The shaft takes torque from the last gear of a blind drive to its chain wheel. All positions are from the gear's middle, forward positive.

The gear has a 6 mm bore, is 6 mm long, and must never slip. Bronze bushes with 6 mm bores sit at 3.2 to 9.2 mm on both sides. The plastic chain wheel has a D-bore with its flat 1.5 mm off the axis, from 10.5 to 21.6, and butts against the flat's end. The chain pulls sideways at 14.3.

Loads: 0.45 N m at 30 rpm; at peak, 0.75 N m and 76 N from the chain. The gear goes on from one end before the shaft enters the bushes. Greased inside the case, dry outside. We build 60,000 drives a year, one shaft in each.

The peak pull acts 8.1 mm beyond the front bush's middle. That is 616 N mm, or 30 MPa in bending on a 6 mm shaft. Torsion adds 18 MPa there and nearly twice that at the flat. Free-cutting steel is ample for that and turns quickly, so both journals and the gear's seat come from one chucking and run true to each other.

The journals are 5.96 mm, 0.04 mm loose in the bushes. The gear's seat between them is knurled to 6.06 mm over its crests. The gear slides freely over a journal and then bites, so no key is needed.

The flat is milled afterwards, from 10.5 mm to the front end. It is deep, 1.5 mm off the axis, to give the plastic wheel a flat 5.1 mm wide to bear on. Its end is the shoulder for the wheel. A 0.8 mm chamfer starts the wheel onto the shaft.

The model, in CadQuery:

```python
"""Output shaft."""

import cadquery as cq

CHAMFER = 0.3
OUTPUT_L = 6
JOURNAL_PLAY, KNURL = 0.04, 0.06  # the shaft's knurl is drawn plain, at its crests
SHAFT_D, SHAFT_FLAT, SHAFT_BACK, FLAT_FROM, SHAFT_FRONT = 6, 4.5, -8.8, 10.5, 21.2


def output_shaft_profile():
    """Radius and height, from the rear journal to the front end."""
    journal, seat = (SHAFT_D - JOURNAL_PLAY) / 2, (SHAFT_D + KNURL) / 2
    return [(journal - CHAMFER, SHAFT_BACK), (journal, SHAFT_BACK + CHAMFER), (journal, -OUTPUT_L / 2), (seat, -OUTPUT_L / 2 + CHAMFER),
            (seat, OUTPUT_L / 2 - CHAMFER), (journal, OUTPUT_L / 2), (journal, SHAFT_FRONT - 0.8), (journal - 0.8, SHAFT_FRONT)]


shaft = (
    cq.Workplane("XZ")
    .polyline([(0, SHAFT_BACK), *output_shaft_profile(), (0, SHAFT_FRONT)])
    .close()
    .revolve(360, (0, 0), (0, 1))
)
flat = (
    cq.Workplane("XY", origin=(0, SHAFT_FLAT - SHAFT_D / 2, FLAT_FROM))
    .box(SHAFT_D, SHAFT_D, SHAFT_FRONT, centered=(True, False, False))
)

result = shaft.cut(flat)
```
